Needed: the moving half of a folding hinge, carrying a drone's arm tube. 12,000 a year. Datum: x outward along the arm, pivot at x 0, y 10, parallel to z, mm.

- Turns on an 8 mm screw in two bushes, 10 outside and 10 long. The fixed half has faces at z ±26.5; allow 2 at each end for a friction washer and a spring-loaded flange.
- When open it lies in a C-shaped nose, bored 31, that ends at x 53.
- A lock sleeve has an M45 × 2 thread from x 56 to 78. From x 82.5 its bore is 42.6, up to a shoulder at x 93.2. It must be free to tighten inward by 3.2, and it must slide off outward.
- Carbon tube, 35 outside and 32 inside, begins at x 62, and must go in one way round only.
- A flat lead 4.4 × 9, a 3 mm lead, and 8 mm plugs one at a time pass through.
- Load: 150 N across the arm at x 628.
- Outdoors, wet.

Eye, stem, thread and socket sit on one hollow body, so it is die-cast in A380 round a side core. Stem, thread and tube socket are then cut in one chucking, which keeps the tube true to the lock.

The stem is 30.9 mm, a running fit in the 31 mm nose. Its bore is 21 to 22 mm. Beside the eye only 11.6 mm of that height stays open, still enough for the leads and for one plug at a time. Just past the eye it sees at most 150 × 0.62 = 93 N·m, and on 2,160 mm³ that is 43 MPa, against 160 yield. A 3 mm fillet eases the step up to the thread.

The socket takes 28 mm of tube. The 83 N·m there presses the wall with about 6 × 83,000/(35 × 28²) = 18 MPa at the socket's ends, which a bonded fit carries. A 35.1 mm bore would leave only 0.05 mm of glue all round, too little to keep the carbon off the bare aluminium, which it corrodes in the wet. So the bore is 35.3 mm, which leaves 0.15 mm, and the glue holds 0.1 mm glass beads. They go under the tube's end too, so the socket's floor is cut at x 61.9, and the tube still begins at x 62. The pin must be of glass fibre, as a steel one would join carbon and aluminium again. A 4 mm pin hole, 3 mm off centre, lets the tube in one way only. The socket is 42 mm outside, so the sleeve slides over it. If the thread ended at x 81, its bevel would be 42.6 mm across at x 80.7, and would stop the sleeve after 82.5 − 80.7 = 1.8 mm of tightening, not 3.2. A worn sleeve could then stop before it grips. So the thread ends at x 79.5, bevel included: that gives 82.5 − 79.2 = 3.3 mm, and still leaves full thread up to x 78. The eye is 49 mm long, and the stem stops at it, so the leads bend round a smooth barrel.

The part in build123d (millimetres):

```python
"""Arm knuckle."""

import math
from functools import cache
from build123d import *

CUT = Mode.SUBTRACT
UP, DOWN = (0, 0, 1), (0, 0, -1)
TUBE_START = 62
CAST_DRAFT = 1.5
STOCK = 0.6
PIVOT_OFFSET = 10
CHEEK_LAND = 26.5
FRICTION_WASHER = (10.2, 16, 2)
NOSE_END = 53
LOCK_THREAD = 45
LOCK_END = 79.5  # bevel included, so that the sleeve can run on by 3.2
STEM_FILLET = 3
LOCK_START = NOSE_END + STEM_FILLET + 0.3
STEM_D, STEM_TAIL, STEM_SEAT, EYE_D, EYE_BORE = 30.9, 0, 30, 17, 10  # the stem ends at the eye, so that the leads wrap only its round barrel
EYE_HALF = CHEEK_LAND - FRICTION_WASHER[2]
SOCKET_D, SOCKET_END, SOCKET_BORE, PIN_D = 42, 90, 35.3, 4  # the bore leaves 0.15 of glue round the carbon tube
SOCKET_FLOOR = TUBE_START - 0.1  # room for the glue's glass beads under the tube's end
PIN_AT, PIN_HOLE = (74, 3), PIN_D + 0.1  # off centre, so that the tube goes in one way only


def along(x):
    """The plane at x, drawn in (y, z); depths run toward +x."""
    return Plane.YZ.offset(x)


def tan(angle):
    return math.tan(math.radians(angle))


def box(x0, y0, x1, y1, grow=0):
    return [(x0 - grow, y0 - grow), (x1 + grow, y0 - grow), (x1 + grow, y1 + grow), (x0 - grow, y1 + grow)]


def polygon(outline, r=0):
    with BuildSketch() as sketch:
        Polygon(*outline, align=None)
        if r:
            fillet(sketch.vertices(), r)
    return sketch.face()


def prism(outline, on, depth, draft=0, r=0):
    """An outline, or a sketch, extruded from a plane; draft narrows it as it goes."""
    sketch = polygon(outline, r) if isinstance(outline, list) else outline
    if depth < 0:
        sketch, on = sketch.mirror(Plane.XZ), Plane(on.origin, x_dir=on.x_dir, z_dir=-on.z_dir)
    with BuildPart() as feature:
        extrude(sketch if sketch.normal_at().Z > 0 else -sketch, abs(depth), taper=draft)
    return feature.part.moved(on.location)


def rod(at, way, d, length, draft=0):
    """A cylinder from a point along a direction; draft narrows it as it goes."""
    on = Plane(at, z_dir=way)
    return Solid.make_cone(d / 2, d / 2 - length * tan(draft), length, on) if draft else Solid.make_cylinder(d / 2, length, on)


def pad(outline, on, depth, draft=0, r=0, mode=Mode.ADD):
    add(prism(outline, on, depth, draft, r), mode=mode)


def peg(at, way, d, length, draft=0, mode=Mode.ADD):
    add(rod(at, way, d, length, draft), mode=mode)


def drill(holes):
    """Cuts holes, each given as (mouth, direction, diameter, depth)."""
    add([rod(*hole) for hole in holes], mode=CUT)


def turned(profile, on=Plane.XY, mode=Mode.ADD):
    """Revolves a profile of (diameter, height) about the plane's normal."""
    section = Plane(on.origin, x_dir=on.x_dir, z_dir=-on.y_dir) * polygon([(d / 2, h) for d, h in profile])
    revolve(section, Axis(on.origin, on.z_dir), mode=mode)


def knuckle_core():
    with BuildPart() as core:
        turned([(0, STEM_TAIL - 3), (20.6, STEM_TAIL - 3), (22.5, TUBE_START - STOCK - 1), (32.4, TUBE_START - STOCK + 1.2), (34.3, SOCKET_END + STOCK + 1), (0, SOCKET_END + STOCK + 1)], along(0))
        pad(box(PIVOT_OFFSET - EYE_D / 2 - 0.3, -20, 20, 20), along(STEM_TAIL - 3), EYE_D / 2 - STEM_TAIL + 3, 1.5, mode=CUT)
    return core.part


@cache
def knuckle_casting():
    with BuildPart() as knuckle:
        turned([(0, STEM_TAIL - 1), (STEM_D - 0.4, STEM_TAIL + 1), (STEM_D - 0.4, STEM_SEAT), (STEM_D + 2 * STOCK, STEM_SEAT + 2), (STEM_D + 2 * STOCK, NOSE_END),
                (STEM_D + 2 * STEM_FILLET, LOCK_START - 2 * STOCK), (LOCK_THREAD + STOCK, LOCK_START - STOCK), (LOCK_THREAD + STOCK, LOCK_END), (SOCKET_D + 2 * STOCK, LOCK_END + 1), (SOCKET_D + 2 * STOCK, SOCKET_END + STOCK),
                (0, SOCKET_END + STOCK + 1)], along(0))
        for way in (UP, DOWN):
            peg((0, PIVOT_OFFSET, 0), way, EYE_D, EYE_HALF, CAST_DRAFT)
            peg((0, PIVOT_OFFSET, EYE_HALF * way[2]), (0, 0, -way[2]), EYE_BORE - 0.8, EYE_HALF, 1.5, CUT)
        add(knuckle_core(), mode=CUT)
    return knuckle.part


KNUCKLE_EYE, KNUCKLE_PIN = ((0, PIVOT_OFFSET, EYE_HALF), DOWN, EYE_BORE, 2 * EYE_HALF), ((*PIN_AT, LOCK_THREAD / 2), DOWN, PIN_HOLE, LOCK_THREAD)


@cache
def make_arm_knuckle():
    with BuildPart() as knuckle:
        add(knuckle_casting())
        turned([(STEM_D, STEM_SEAT), (STEM_D, LOCK_START), (LOCK_THREAD, LOCK_START), (LOCK_THREAD, LOCK_END - 1.5), (SOCKET_D, LOCK_END),
                (SOCKET_D, SOCKET_END - 1.5), (SOCKET_D - 3, SOCKET_END), (SOCKET_BORE + 1, SOCKET_END), (SOCKET_BORE, SOCKET_END - 0.5), (SOCKET_BORE, SOCKET_FLOOR),
                (0, SOCKET_FLOOR), (0, 100), (50, 100), (50, STEM_SEAT)], along(0), CUT)
        fillet(knuckle.edges().filter_by(GeomType.CIRCLE).sort_by_distance((LOCK_START, 0, STEM_D / 2))[0], STEM_FILLET)
        drill([KNUCKLE_EYE, KNUCKLE_PIN])
    return knuckle.part


result = make_arm_knuckle()
```
